- Backs up the upright lock of a cart's folding front handle, one on each side.
- Origin: on the pivot axis, in the plane of the side member's inner face. X forward, Y outboard, Z up.
- The side member's underside is at Z -35, from Y 0 to 25 and X -55.3 to -10.3.
- A post below it has its front face at X -30.3, from Y 2.5 to 22.5.
- The upright handle's tail has its rear face at X -10, from Y -21.6 to -1.6, and ends at Z -50. It must stand 0.3 mm clear when locked.
- A 2 mm lock plate, from Y 0 to 2 and down to Z -48, needs a rigid edge to be welded to at X -10.3.
- A 300 N shove brings 2,380 N through that plate at Z -38, or 1,810 N from the tail's end.
- 20,000 a year.

The gap between post and tail settles the depth: from X -30.3 to -10.3 is 20 mm, so a 20 mm square tube laid crosswise fills it. It can be welded to the post behind, the side member above and the lock plate in front.

It is 38 mm long. From the side member's outer face at Y 25 it reaches in to Y -13, so it stands behind 11.4 mm of the tail's width. It hangs to Z -55, and the tail's end at Z -50 meets the flat of its face, above the rounded corner.

The wall is 2 mm, in S355. I estimate up to 280 MPa at a 300 N shove, so this spot belongs in the first proof load.

Tube is lighter than a solid block and leaves only two saw cuts to make. Its open ends can take plugs.

The part in CadQuery (millimetres):

```python
"""Stop block. X runs outboard along the tube, from the middle of its inner end: X -20.3, Y -13, Z -45 in the brief."""

import cadquery as cq

TUBE_SIZE, TUBE_WALL, TUBE_R = 20, 2, 3
BLOCK_L = 38


def section(size, wall, r):
    inside = size - 2 * wall
    outer = cq.Sketch().rect(size, size).vertices().fillet(r).reset()
    inner = cq.Sketch().rect(inside, inside).vertices().fillet(r - wall).reset()
    return outer.face(inner, mode="s")


result = cq.Workplane("YZ").placeSketch(section(TUBE_SIZE, TUBE_WALL, TUBE_R)).extrude(BLOCK_L)
```
